When power fails, a pin drops beside a motor shaft and must stop it within a quarter turn. Design the toothed part that the pin catches.

It sits loosely round a 15.96 mm shaft, clamped between two flat washers of 24 mm outside diameter, and slips between them if the torque exceeds a limit set for each joint, 0.6 N m at most. Both washer faces need full contact.

The hardened pin is 3.96 mm thick, parallel to the shaft, with its centre 19 mm from the shaft's axis. Dropped, its end is level with the lower washer's upper face; lifted, it is 2 mm higher. A fixed arm also lies 2 mm above that face, and a fixed block begins 21.7 mm from the axis. The pin's guide is short, so it should be pushed squarely, neither outward nor inward. The motor may turn either way.

One version serves every joint of the robot: 24,000 a year, running dry.

A flat part at 24,000 a year is a stamping: pierced and blanked from hard spring-steel strip, with no forming. At 1.5 mm thick it leaves 0.5 mm under the lifted pin and the fixed arm.

Four teeth give the quarter turn. Tooth and pin together block about 21° of each 90°, so the pin usually finds a gap at once; otherwise it rests on a tooth and drops as the shaft creeps on.

Each flank has a hollow of 2.5 mm radius, 18.6 mm out, where the pin settles. The push is then almost square to the radius, and both flanks are alike for both directions. The neck there is 3 mm wide, twice the thickness, which blanks cleanly.

The pin's load is 0.6 / 0.019 = 32 N. Bending reaches about 18 MPa where the tooth has widened to 4.2 mm.

Between the teeth the body stays at least 12.6 mm in radius, so it covers the washers. The 16.1 mm hole turns freely on the shaft, and the tips end 0.7 mm short of the block.

The part in FreeCAD (millimetres):

```python
"""Brake star."""

import math
import FreeCAD as App
import Part
from FreeCAD import Vector

RUN = 0.05
BRAKE_SEAT = 16
STAR = 1.5
STAR_TEETH = 4
STAR_ROOT, STAR_WAIST, STAR_TIP, STAR_NECK, STAR_FLANK, STAR_HOLLOW = 12, 18.6, 21, 2.6, 23, 2.5
CLUTCH = 24


def tan(angle):
    return math.tan(math.radians(angle))


def polar(r, angle):
    return r * math.cos(math.radians(angle)), r * math.sin(math.radians(angle))


def outline(points):
    """A closed face through (u, v, corner), with each corner rounded to that radius."""
    corners = [Vector(u, v, 0) for u, v, _ in points]
    arcs = []
    for i, (_, _, r) in enumerate(points):
        p = corners[i]
        back = (corners[i - 1] - p).normalize()
        ahead = (corners[(i + 1) % len(corners)] - p).normalize()
        half_angle = back.getAngle(ahead) / 2
        reach = r / math.tan(half_angle)
        middle = (back + ahead).normalize() * (r / math.sin(half_angle) - r)
        arcs.append((p + back * reach, p + middle, p + ahead * reach))
    edges = []
    for i, arc in enumerate(arcs):
        edges.append(Part.LineSegment(arcs[i - 1][2], arc[0]).toShape())
        edges.append(Part.Arc(*arc).toShape())
    return Part.Face(Part.Wire(edges))


def star_corners():
    """Each tooth reaches past the brake pin and cradles it in a hollow of its flank, so that the load is square to the radius."""
    half = lambda x: STAR_NECK / 2 + abs(x - STAR_WAIST) * tan(STAR_FLANK)
    flank = [(x, -half(x), r) for x, r in ((STAR_ROOT, 2), (STAR_WAIST, STAR_HOLLOW), (STAR_TIP, 0.8))]
    tooth = [*flank, *[(x, -y, r) for x, y, r in flank[::-1]], (*polar(CLUTCH / 2 + 1.5, 180 / STAR_TEETH), 8)]
    return [(*polar(math.hypot(x, y), math.degrees(math.atan2(y, x)) + k * 360 / STAR_TEETH), r) for k in range(STAR_TEETH) for x, y, r in tooth]


star_hole = Part.makeCylinder(BRAKE_SEAT / 2 + RUN, STAR)

star = outline(star_corners()).extrude(Vector(0, 0, STAR))
star = star.cut(star_hole)

result = star
Part.show(result)
```
